Under our pump is an electronics bay. Its lid should carry the circuit board and two fans, so everything can be built and tested on the bench and then pushed up as one.

Origin: the pump's axis, on the downward ledge that the lid meets; the floor is 5 mm lower, the bay's ceiling 45 mm higher. The recess is a half circle of 102.5 mm radius at the back, with straight sides forward to a front panel at y = −100. Above the ledge the bay has the same shape, but only 95 mm in radius and half width. M3 threads are in the ledge at (±98.75, 0), (±49.4, 85.5) and (±98.75, −75).

The board lies 4.5 mm above the ledge on seven 6 mm press-in standoffs for 4.2 mm holes: x = ±50 at y = −90, −25 and 49, and one at (5, −78).

The fans are 30 mm square, with M3 holes on a 24 mm square. They face the panel, centres at x = ±76, 25 mm up, front faces at y = −95.6. Foam frames, 37 × 42 × 4 mm, seal them to the panel. Light loads, indoors, 1,000 a year.

One piece of sheet can be both lid and fan bracket, which saves two brackets and their screws. I laser-cut it from 1.5 mm 5052 and bend up two ears at the front.

The outline follows the recess with 0.3 mm to spare. Its upper face meets the ledge, so the lid stays 3.5 mm clear of the floor. The standoffs then bring the board to 4.5 mm above the ledge.

Each ear is 37 mm wide, as wide as its foam frame, and ends 1.5 mm below the ceiling. It has a 28 mm air hole and four 3.4 mm screw holes. The fan sits behind it. In front, 2.9 mm remains to the panel, which squeezes the 4 mm foam by about a quarter.

The inside bend radius is 1.5 mm, one thickness. Beside each ear the sheet is cut back, with a 2 mm gap to the middle tongue, so the bend doesn't tear its neighbour. The tongue runs forward to close the bay behind the panel.

The part in OpenSCAD (millimetres):

```openscad
// Bottom cover, the way up it is mounted. The origin is on the pump's axis,
// at the sheet's underside, 1.5 mm below the ledge.

$fn = 96;

FRONT = 100;
BAY_R = 95;
REBATE_R = 102.5;
REBATE_Z = 5;
SHEET = 1.5;
COVER_Z = REBATE_Z - SHEET;
LAMP_X = 5;
FAN_X = 76;
FAN_Y = -95.6;
FAN_Z = 30;
FAN = 30;
FAN_HOLES = 24;
EAR_W = 37;
POSTS = [for (x = [-50, 50], y = [-90, -25, 49]) [x, y], [LAMP_X, -78]];
eps = 0.01;

function polar(r, angle) = [r * cos(angle), r * sin(angle)];

LEDGE_R = (BAY_R + REBATE_R) / 2;
COVER_SCREWS = [
    for (i = [0:3]) polar(LEDGE_R, 60 * i),
    [-LEDGE_R, -75],
    [LEDGE_R, -75]
];

module d_shape(r, depth = FRONT) {
    polygon([
        for (a = [0:180]) polar(r, a),
        [-r, -depth],
        [r, -depth]
    ]);
}

EAR_Y = FAN_Y + SHEET;  // where the bends of the two fan ears begin

module cover_outline() {
    middle_w = 2 * FAN_X - EAR_W - 4;
    difference() {
        union() {
            d_shape(REBATE_R - 0.3, -EAR_Y - 1);
            translate([-middle_w / 2, -(FRONT - 0.3)])
                square([middle_w, FRONT - 0.3]);
            for (x = [-FAN_X, FAN_X])
                translate([x - EAR_W / 2, EAR_Y])
                    square([EAR_W, -EAR_Y]);
        }
        for (p = COVER_SCREWS)
            translate(p) circle(1.7);
        for (p = POSTS)
            translate(p) circle(2.1);
    }
}

// One ear, from the end of its bend upward.
module ear_outline() {
    middle = FAN_Z - COVER_Z - 2 * SHEET;
    height = middle + EAR_W / 2;
    corner_r = 2;
    difference() {
        hull() {
            translate([-EAR_W / 2, 0])
                square([EAR_W, height - corner_r]);
            for (x = [-1, 1])
                translate([x * (EAR_W / 2 - corner_r), height - corner_r])
                    circle(corner_r);
        }
        translate([0, middle]) {
            circle(FAN / 2 - 1);
            for (x = [-1, 1], y = [-1, 1])
                translate([x, y] * FAN_HOLES / 2)
                    circle(1.7);
        }
    }
}

// Quarter bend about the origin, reaching eps into the sheet at both ends.
module bend_profile() {
    polygon([
        for (a = [180:3:270]) polar(2 * SHEET, a),
        [eps, -2 * SHEET],
        [eps, -SHEET],
        for (a = [270:-3:180]) polar(SHEET, a),
        [-SHEET, eps],
        [-2 * SHEET, eps]
    ]);
}

module cover() {
    linear_extrude(SHEET) cover_outline();
    for (x = [-FAN_X, FAN_X]) {
        translate([x - EAR_W / 2, EAR_Y, 2 * SHEET])
            rotate([90, 0, 90])
                linear_extrude(EAR_W) bend_profile();
        translate([x, FAN_Y, 2 * SHEET])
            rotate([90, 0, 0])
                linear_extrude(SHEET) ear_outline();
    }
}

cover();
```
